A wafer grinder's wheel motor sits in a water-cooled sleeve. The jacket closes the water way round that sleeve and joins the motor to the bearing housing. Datum: spindle axis, z 0 on the housing's flange.
- Housing: flange 215 mm across. Six M8 screws on a 192 mm circle go on through it into the head; two M6 threads at 30° and 210° on that circle hold the motor on the bench.
- Cooling sleeve: 140.03 mm across, z 0 to 151, water way z 25 to 117. Two O-rings, 141 mm outside, sit at z 15 and 127. The jacket is pushed over them from above.
- End cap: at z 155, pilot 139.97 mm and 3 mm long, three M5 screws on 152 mm.
- Water: 2 L/min at up to 0.3 MPa, removing 600 W, by two G1/8 elbows.
- Torque: 15 N m.
- Wet surroundings.
- Quantity: 240 yearly.

Two O-rings have to slide into this bore undamaged, and that shapes the inside. The lower mouth opens to 143 mm, wider than the rings' 141 mm, and tapers to 140 mm over 4 mm. Both water ports pass over the upper ring during assembly, so each opens into a recess 142 mm across, where its edge can't cut the rubber. The bore is honed for the seals. The sleeve is 0.03 mm larger than the bore, and pushed on cold, stainless on stainless, it could gall and score the honed face. So the jacket goes on 60 K warmer than the sleeve, at about 80 °C, which opens the bore by 140 x 0.000017 x 60 = 0.14 mm.

Water enters at z 35 on one side and leaves at z 107 on the opposite side. It has to go round the motor, and air rises out with it. At 2 L/min, 600 W warms it by 600 / (0.033 x 4190), about 4 K.

The jacket is turned from 304 stainless because cooling water stands in it. Outside it is 165 mm, which leaves a 12.5 mm wall for the G1/8 and M5 threads and 7 mm beside the M8 screw heads. The flange is 12 mm thick, with holes for both sets of screws.

CAD program (FreeCAD, mm):

```python
"""Motor jacket. Here z is measured from the tips of the wheel's segments, so the housing's flange lies at z 275."""

import math
import FreeCAD as App
import Part
from FreeCAD import Vector

EDGE = 0.5  # broken edges
CLEAR = {6: 6.6, 8: 9}  # clearance holes
COARSE = {5: 0.8}
DRILL_POINT = 118
G18 = 9.73  # pipe thread, ISO 228
SPOT_FACE = (18, 1.5)  # diameter, depth
END_SCREWS = (3, 30)  # count, first angle
SPINDLE_D = 165
SPINDLE_Z = (80, 275)
FLANGE_D = 215
FLANGE_PCD = 192
CAP_PCD = 152
JACKET_TOP = 430
JACKET_BORE = 140
WATER_JACKET = (300, 392)
JACKET_FLANGE = 12
FLANGE_SCREWS = 6
DOWN = Vector(0, 0, -1)


def polar(radius, angle, z):
    return Vector(radius * math.cos(math.radians(angle)), radius * math.sin(math.radians(angle)), z)


def circle(pcd, count, z, start=0):
    """Points on a bolt circle."""
    return [polar(pcd / 2, start + 360 * k / count, z) for k in range(count)]


def drill(shape, d, depth, places, along=DOWN):
    for p in places:
        shape = shape.cut(Part.makeCylinder(d / 2, depth, p, along))
    return shape


def point_length(d):
    return d / 2 / math.tan(math.radians(DRILL_POINT / 2))


def core_size(size):
    return round(size - COARSE[size], 1)


def tap_drill_depth(size, depth):
    return depth + 3 * COARSE[size]


def blind(shape, d, depth, places):
    """A drilled hole that ends in the drill's point."""
    tool = turned((0, 0), (0, -depth - point_length(d)), (d, -depth), (d, 0))
    for p in places:
        shape = shape.cut(tool.translated(p))
    return shape


def tap(shape, size, depth, places):
    """A blind thread, drilled three pitches deeper."""
    shape = blind(shape, core_size(size), tap_drill_depth(size, depth), places)
    return drill(shape, size, depth, places)


def turned(*profile):
    """A closed profile of (diameter, z), revolved about z."""
    points = [Vector(d / 2, 0, z) for d, z in profile]
    section = Part.Face(Part.makePolygon(points + points[:1]))
    return section.revolve(Vector(0, 0, 0), Vector(0, 0, 1), 360)


def inset(limits, by):
    return (limits[0] + by, limits[1] - by)


JACKET_PORTS = list(zip((1, -1), inset(WATER_JACKET, 10)))


def end_screws(pcd, z):
    return circle(pcd, END_SCREWS[0], z, END_SCREWS[1])


def side_port(shape, side, z, wall):
    """A spot-faced G1/8 port in the front (-1) or rear (1) of the spindle."""
    at, inward = Vector(0, side * SPINDLE_D / 2, z), Vector(0, -side, 0)
    shape = drill(shape, *SPOT_FACE, [at], inward)
    return drill(shape, G18, wall + 1, [at], inward)


low, over = SPINDLE_Z[1], SPINDLE_Z[1] + JACKET_FLANGE
part = turned(
    (JACKET_BORE, low + 4),
    (JACKET_BORE + 3, low),
    (FLANGE_D - 2 * EDGE, low),
    (FLANGE_D, low + EDGE),
    (FLANGE_D, over - EDGE),
    (FLANGE_D - 2 * EDGE, over),
    (SPINDLE_D + 2, over),
    (SPINDLE_D, over + 1),
    (SPINDLE_D, JACKET_TOP - EDGE),
    (SPINDLE_D - 2 * EDGE, JACKET_TOP),
    (JACKET_BORE + 2 * EDGE, JACKET_TOP),
    (JACKET_BORE, JACKET_TOP - EDGE),
)
part = drill(part, CLEAR[8], JACKET_FLANGE, circle(FLANGE_PCD, FLANGE_SCREWS, over))
part = drill(part, CLEAR[6], JACKET_FLANGE, circle(FLANGE_PCD, 2, over, 30))
part = tap(part, 5, 14, end_screws(CAP_PCD, JACKET_TOP))
for side, z in JACKET_PORTS:  # cooling water in below, out above on the far side
    part = side_port(part, side, z, (SPINDLE_D - JACKET_BORE) / 2)
    part = part.cut(turned((JACKET_BORE, z - 9), (JACKET_BORE + 2, z - 6), (JACKET_BORE + 2, z + 6), (JACKET_BORE, z + 9)))  # keeps the port's edge off the O-ring

result = part
Part.show(result)
```
